- Covers and ties down the ring anchorage on a padded cuff round the right thigh; stray sparks occur.
- Datum: the cuff's top edge at the middle ring. Distances to the sides are measured round the cuff's inner face, where its bends have a radius of 62 mm; this band lies 9 mm further out.
- Three rings hang on webbing tabs 19 mm wide, at 0 and 77 mm to each side. The tabs reach 30 mm down; the middle ring is pulled upward with up to 190 N.
- Behind the tabs a 38 mm load webbing runs round the cuff, from 8.4 to 46.4 mm down. It reaches 159 mm toward the flap and 124 mm the other way.
- The flap's stitching begins 161 mm out on the one side, and a loop fastener 126 mm out on the other.
- 300 a year.

The webbing carries the 190 N, so this band only has to cover it and hold it flat on the cuff. It is one rectangle of flame-retardant cotton, 321 × 53 mm, laser-cut. Round the cuff's inner face it spans 160 + 125 = 285 mm, but its middle layer lies 9.5 mm further out through 219° (3.82 rad) of bends, which adds 9.5 × 3.82 = 36 mm.

Its ends pass the webbing by 1 mm on each side and stop short of both the flap's stitching and the loop fastener. It begins 2 mm under the cuff's edge and ends 55 mm down, which leaves 8.6 mm of cloth below the webbing and hides the ends of the tabs.

Four upright rows of stitches hold it: one 3 mm in from each end, and two halfway between the rings, about 38 mm from the middle ring round the inner face, which is 43 mm on the cloth. They miss the tabs, which have stitching of their own.

CAD program (build123d, mm):

```python
"""Right anchor band, as worn.

The origin lies on the cuff's inner face, 109 mm below its top edge at the middle ring. There x runs away from the flap's side, y up and z off the wearer.
The pattern's lengths hold at z = 0; further out, the bends make the worn band longer, and the cloth is cut to that length.
"""

import functools
import math
from dataclasses import dataclass
from build123d import *

CLOTH = 1  # flame-retardant cotton of 320 g/m2 with its interfacing
LINING = 0.5  # spacer mesh
FOAM = 6  # EVA
PAD = LINING + FOAM + CLOTH
TAPE = 1  # webbing, binding, reflective tape and each half of a hook-and-loop fastener
LAP = PAD + 2 * TAPE  # from one padded panel to the next one that laps over it
BINDING_BACK = 2
STITCH_W, STITCH_DEEP = 0.8, 0.3  # the dent that a row of stitches pulls into the cloth; the thread is left out
STITCH_IN = 3
KNEE_X = 110
KNEE_Z = 490
LEG_SPLAY = 4.5
WAIST_Y, WAIST_Z = 108, 1130  # the hollow of the back
BACK_LEAN, HOLLOW_R = 9, 14
NAPE_V = 276
ARMHOLE_V = 205
ARMHOLE_SKEW, ARMHOLE_R, ARMHOLE_TURN = 25, 24, 45  # the edge above the armhole's dart turns in to meet the cuff
CHEST_DEPTH = 242  # inside the vest
BREAST_U, BREAST_R, BREAST_TURN = 12, 150, 17
SIDE_FLAP_V = (39, 135)
SIDE_FLAP_R, SIDE_FLAP_TURN = 25, 56
CORNER_U, CORNER_R, CORNER_TURN = 112, 34, 78
CHEST_FLANK_R, CHEST_FLANK_TURN, CHEST_CORNER_R = 260, 20, 42
CHEST_CUFF_GAP = 8
BELT_FLANK_R = 240
BELT_FLANK_TURN = 22
BELT_CORNER_R = 36
BELT_CORNER_TURN = 37
RUN = 8  # the straight between two rolls
CUFF_FLAT, CUFF_TURN, CUFF_FIRST = 12, 60, -16  # six rolls go round a leg; the first flat looks a little inward of straight back
THIGH_R = 62
ANCHOR_V, ANCHOR_U = (54, 107), (-160, 125)


def sin(degrees):
    return math.sin(math.radians(degrees))


def cos(degrees):
    return math.cos(math.radians(degrees))


def tan(degrees):
    return math.tan(math.radians(degrees))


UP = Vector(0, 0, 1)


class Facet:
    """A flat stretch of the shape in which a piece is worn, with the rolled bends that lead on from it.
    The first facet is given by a plane and stands for the whole form. Patterns have u across, v up and heights off the wearer."""

    def __init__(self, plane=Plane.XY):
        self.place, self.frame, self.rolls, self.bend = Location(plane), Location(), [], None

    def roll(self, at, way, radius, angle, side=0, span=(-math.inf, math.inf)):
        """Rolls on from the flat point at, toward way: round the wearer if the radius is positive.
        side keeps the bend to one half of the pattern, and span to what lies between two darts."""
        facet = Facet()
        facet.bend = Roll(self.frame, Vector(at), Vector(way).normalized(), radius, abs(radius) * math.radians(angle), side, span, facet)
        facet.place, facet.frame = self.place, facet.bend.frame_at(facet.bend.length)
        self.rolls.append(facet.bend)
        return facet

    def onto(self, plane, radius, side=0):
        """Rolls on until it lies in that plane."""
        target = Plane((self.place * self.frame).inverse() * Location(plane))
        way = Vector(target.z_dir.X, target.z_dir.Y).normalized() * math.copysign(1, radius)
        angle = target.z_dir.get_angle(UP)
        corner = target.z_dir.dot(target.origin) / target.z_dir.dot(way)
        return self.roll(way * (corner - abs(radius) * tan(angle / 2)), way, radius, angle, side)

    def then(self, straight, radius, angle):
        """Runs straight on, and rolls again."""
        return self.roll(self.past(straight), self.bend.way, radius, angle)

    def round_bar(self, place, x, sense, radius, angle):
        """Rolls round a bar that lies at x in a buckle's or slide's place; the strap comes along that x axis, or against it."""
        at, ahead = (self.flat((place * Pos(x + step, 0)).position) for step in (0, sense))
        return self.roll(at, ahead - at, radius, angle)

    def past(self, straight=0):
        """The flat point so far past the bend that leads here."""
        return self.bend.start + self.bend.way * (self.bend.length + straight)

    def in_line(self, bend, point):
        """Where a strap that runs square through an earlier bend comes level with a flat point past this one."""
        return bend.start + bend.way * (point - bend.start).dot(self.bend.way) / bend.way.dot(self.bend.way)

    def plane(self, height=0):
        return Plane(self.place * self.frame).offset(height)

    def flat(self, point):
        """The flat point under a point of the product."""
        local = self.plane().to_local_coords(Vector(point))
        return Vector(local.X, local.Y)

    def frame_at(self, point):
        for bend in self.rolls:
            if bend.takes(point):
                return bend.frame_at(bend.along(point)) if bend.along(point) < bend.length else bend.next.frame_at(point)
        return self.frame

    def spot(self, u, v, height=0):
        """Where a flat point is worn, with z off the wearer."""
        return self.place * self.frame_at(Vector(u, v)) * Pos(u, v, height)


@dataclass
class Roll:
    """A rolled bend: it begins at start, runs toward way and takes up length of the flat."""
    frame: Location
    start: Vector
    way: Vector
    radius: float
    length: float
    side: int
    span: tuple
    next: Facet

    def along(self, point):
        return (point - self.start).dot(self.way)

    def takes(self, point, run=0):
        return self.along(point) > run and self.side * point.X >= 0 and self.span[0] < point.Y < self.span[1]

    def at_height(self, v):
        """Where a strap that runs square through this bend passes that height of the pattern."""
        return self.start + self.way * (v - self.start.Y) / self.way.Y

    def frame_at(self, run):
        turn = Location((0, 0, 0), UP.cross(self.way), math.degrees(run / self.radius))
        return self.frame * Pos(self.start - UP * self.radius) * turn * Pos(UP * self.radius - self.start - self.way * run)

    def point(self, point):
        run, reach = self.along(point), self.radius + point.Z
        return point + self.way * (reach * math.sin(run / self.radius) - run) + UP * reach * (math.cos(run / self.radius) - 1)

    def curve(self, edge, backward=False):
        first, last = (edge @ 1, edge @ 0) if backward else (edge @ 0, edge @ 1)
        run = abs(self.along(last) - self.along(first))
        if edge.geom_type == GeomType.LINE and run < 1e-6:
            return Edge.make_line(self.point(first), self.point(last))
        if edge.geom_type == GeomType.LINE and edge.length - run < 1e-9:
            return Edge.make_three_point_arc(self.point(first), self.point(edge @ 0.5), self.point(last))
        steps = 2 * math.ceil(4 + 12 * run / abs(self.radius))
        return Edge.make_spline([self.point(edge @ abs(backward - k / steps)) for k in range(steps + 1)], parameters=list(range(steps + 1)))

    def face(self, face):
        """A face of the flat piece, rolled."""
        heights = [corner.Z for corner in face.vertices()]
        if max(heights) - min(heights) > 1e-6:
            low, high = (edge for edge in face.edges() if abs((edge @ 0).Z - (edge @ 1).Z) < 1e-6)
            return Face.make_surface_from_curves(self.curve(low), self.curve(high, (low % 0.5).dot(high % 0.5) < 0))
        across = UP.cross(self.way)
        box = Plane(self.start, self.way, UP).to_local_coords(face).bounding_box()
        corner = self.start + across * (box.min.Y - 2) + UP * heights[0]
        runs = (box.min.X - 0.2, box.center().X, box.max.X + 0.2)
        drum = Face.extrude(Edge.make_three_point_arc(*(self.point(corner + self.way * run) for run in runs)), across * (box.size.Y + 4))
        rim, *holes = (Wire([self.curve(edge) for edge in wire.edges()]) for wire in (face.outer_wire(), *face.inner_wires()))
        patch = drum.split_by_perimeter(rim, Keep.INSIDE)
        for hole in holes:
            patch = patch.split_by_perimeter(hole, Keep.OUTSIDE)
        return patch


def parted(faces, bend, run):
    """The faces before and beyond a line across a bend."""
    line = Plane(bend.start + bend.way * run, z_dir=bend.way)
    before, beyond = [], []
    for face in faces:
        box = line.to_local_coords(face).bounding_box()
        parts = face.split(line, Keep.ALL) if box.min.Z < -1e-4 and box.max.Z > 1e-4 else [face]
        taken = [bend.takes(part.center(CenterOf.MASS), run) for part in parts]
        for part, goes in zip(parts if any(taken) else [face], taken):
            (beyond if goes else before).append(part)
    return before, beyond


def wrapped(faces, facet):
    result = []
    for bend in facet.rolls:
        faces, beyond = parted(faces, bend, 0)
        rolled, beyond = parted(beyond, bend, bend.length)
        result += [bend.face(face).moved(bend.frame) for face in rolled] + wrapped(beyond, bend.next)
    return result + [face.moved(facet.frame) for face in faces]


def worn(blank, form):
    """The flat piece wrapped on a form. It keeps its blank and form for the cutting table."""
    piece = Solid(Shell(wrapped(blank.faces(), form)))
    piece.blank, piece.form, piece.mirrored = blank, form, False
    return piece


def across(place):
    """The same place on the other side of the body."""
    plane = Plane(place)
    (x, y, z), run, out = plane.origin, plane.x_dir, plane.z_dir
    return Location(Plane((-x, y, z), (run.X, -run.Y, -run.Z), (-out.X, out.Y, out.Z)))


def oblong(us, vs, radius=0):
    (u0, u1), (v0, v1) = sorted(us), sorted(vs)
    return [(u0, v0, radius), (u1, v0, radius), (u1, v1, radius), (u0, v1, radius)]


def centred(size):
    return -size / 2, size / 2


def strip(start, end, width):
    """The pattern of a straight length of tape."""
    start, end = Vector(start), Vector(end)
    half = UP.cross(end - start).normalized() * width / 2
    return [(corner.X, corner.Y, 0) for corner in (start - half, end - half, end + half, start + half)]


def rim(pattern, closed=True):
    """The lines and arcs of a pattern, in order."""
    points, turns = [Vector(u, v) for u, v, _ in pattern], []
    for k, (point, (_, _, radius)) in enumerate(zip(points, pattern)):
        if not radius:
            turns.append((point, None, point))
            continue
        back, on = (points[k - 1] - point).normalized(), (points[(k + 1) % len(points)] - point).normalized()
        half = back.get_angle(on) / 2
        reach, sag = radius / tan(half), radius * (1 / sin(half) - 1)
        turns.append((point + back * reach, point + (back + on).normalized() * sag, point + on * reach))
    edges = []
    for (first, middle, last), following in zip(turns, turns[1:] + turns[:closed]):
        if middle is not None:
            edges.append(Edge.make_three_point_arc(first, middle, last))
        edges.append(Edge.make_line(last, following[0]))
    return edges


def outline(pattern):
    return Face(Wire(rim(pattern)))


def box_stitch(us, vs, cross=True):
    a, b, c, d = ((u, v) for u, v, _ in oblong(us, vs))
    return [[a, b, c, d, a, c], [b, d]] if cross else [[a, b, c, d, a]]


def border(us, vs):
    """The topstitch round a patch."""
    return box_stitch(*((low + STITCH_IN, high - STITCH_IN) for low, high in (sorted(us), sorted(vs))), cross=False)


def layer(pattern, form, height, thickness, windows=(), holes=(), hole=0, seams=()):
    """One layer of cloth, foam or sheet: cut to its pattern, stitched, and wrapped on its form at a height off the wearer."""
    with BuildPart() as blank:
        with BuildSketch(Plane.XY.offset(height)):
            add(outline(pattern))
            for window in windows:
                add(outline(window), mode=Mode.SUBTRACT)
            if holes:
                with Locations(*holes):
                    Circle(hole / 2, mode=Mode.SUBTRACT)
        extrude(amount=thickness, dir=UP)
        if seams:
            with BuildSketch(Plane.XY.offset(height + thickness)):
                add([outline(strip(*stitch, STITCH_W)) for seam in seams for stitch in zip(seam, seam[1:])])
            extrude(amount=STITCH_DEEP, dir=-UP, mode=Mode.SUBTRACT)
    return worn(blank.part, form)


RIGHT, LEFT = -1, 1
SIDES = (RIGHT, LEFT)
WAIST = Vector(0, WAIST_Y, WAIST_Z)
BACK_PLANE = Plane(WAIST, (-1, 0, 0), (0, cos(BACK_LEAN), -sin(BACK_LEAN)))
LOIN_PLANE = Plane(WAIST, (-1, 0, 0), (0, 1, 0))
FRONT_PLANE = Plane(WAIST - BACK_PLANE.z_dir * CHEST_DEPTH, (1, 0, 0), -BACK_PLANE.z_dir)
FRONT = Facet(FRONT_PLANE)
BREAST = {side: FRONT.roll((side * BREAST_U, 0), (side, 0), BREAST_R, BREAST_TURN) for side in SIDES}
BACK = Facet(BACK_PLANE)
LOIN = BACK.onto(LOIN_PLANE, -HOLLOW_R)
for side in (LEFT, RIGHT):
    CHEST_SIDE = BACK.roll((-side * CORNER_U, 0), (-side, 0), CORNER_R, CORNER_TURN, span=(0, ARMHOLE_V))
    CHEST_FLANK = CHEST_SIDE.then(RUN, CHEST_FLANK_R, CHEST_FLANK_TURN)
    CHEST_BREAST = CHEST_FLANK.onto(BREAST[side].plane(LAP), CHEST_CORNER_R)
    CHEST_END = CHEST_BREAST.onto(FRONT_PLANE.offset(LAP), BREAST_R + LAP).past(BREAST_U - CHEST_CUFF_GAP / 2).X
    WING_SIDE = LOIN.roll((-side * CORNER_U, 0), (-side, 0), CORNER_R, CORNER_TURN)
    WING_FLANK = WING_SIDE.then(RUN, BELT_FLANK_R, BELT_FLANK_TURN)
    WING_NOSE = WING_FLANK.then(2 * RUN, BELT_CORNER_R, BELT_CORNER_TURN)
for side in SIDES:
    BACK.roll((-side * CORNER_U, ARMHOLE_V), (-side * cos(ARMHOLE_SKEW), -sin(ARMHOLE_SKEW)), ARMHOLE_R, ARMHOLE_TURN, span=(ARMHOLE_V, NAPE_V))
BREAST_FLAT = CHEST_BREAST.rolls[0].start.dot(CHEST_BREAST.rolls[0].way) - CHEST_BREAST.past().X
for side, facet in BREAST.items():  # the front panel's side flaps turn where the cuffs do
    facet.roll(facet.past(BREAST_FLAT), (side, 0), SIDE_FLAP_R, SIDE_FLAP_TURN, span=(0, SIDE_FLAP_V[1] + BINDING_BACK + 1))
LEG = Pos(-KNEE_X, 0, KNEE_Z) * Rot(Y=LEG_SPLAY)


def cuff_form(axis, radius):
    """A cuff's facets by their number round the leg. Positive ones run outward and forward;
    negative ones run inward, and from -2 on are the flap, which laps over."""
    def plane(k):
        middle = Plane(axis * Rot(Z=CUFF_FIRST + k * CUFF_TURN) * Location(Plane.XZ.rotated((0, 0, 180))))
        return middle.offset(radius + CUFF_FLAT / 2 / tan(CUFF_TURN / 2) + LAP * (k < -1))

    facets = {0: Facet(plane(0))}
    for k in (1, 2, 3, 4, -1, -2, -3, -4):
        facets[k] = facets[k - (1 if k > 0 else -1)].onto(plane(k), radius + LAP * (k < -2))
    return facets


THIGH = cuff_form(LEG, THIGH_R)
RING_U = [THIGH[1].past(CUFF_FLAT / 2).X, 0, THIGH[-1].past(CUFF_FLAT / 2).X]


def patch(width, vs, form, height):
    """A label patch with its stitched border."""
    return layer(oblong(centred(width), vs, STITCH_IN), form, height, CLOTH, seams=border(centred(width), vs))


@functools.cache
def make_right_anchor_band():
    seams = [[(u, ANCHOR_V[0] + 2), (u, ANCHOR_V[1] - 2)] for u in (ANCHOR_U[0] + STITCH_IN, RING_U[2] / 2, RING_U[0] / 2, ANCHOR_U[1] - STITCH_IN)]
    return layer(oblong(ANCHOR_U, ANCHOR_V), THIGH[0], LAP - TAPE / 2, CLOTH, seams=seams)


result = make_right_anchor_band()
```
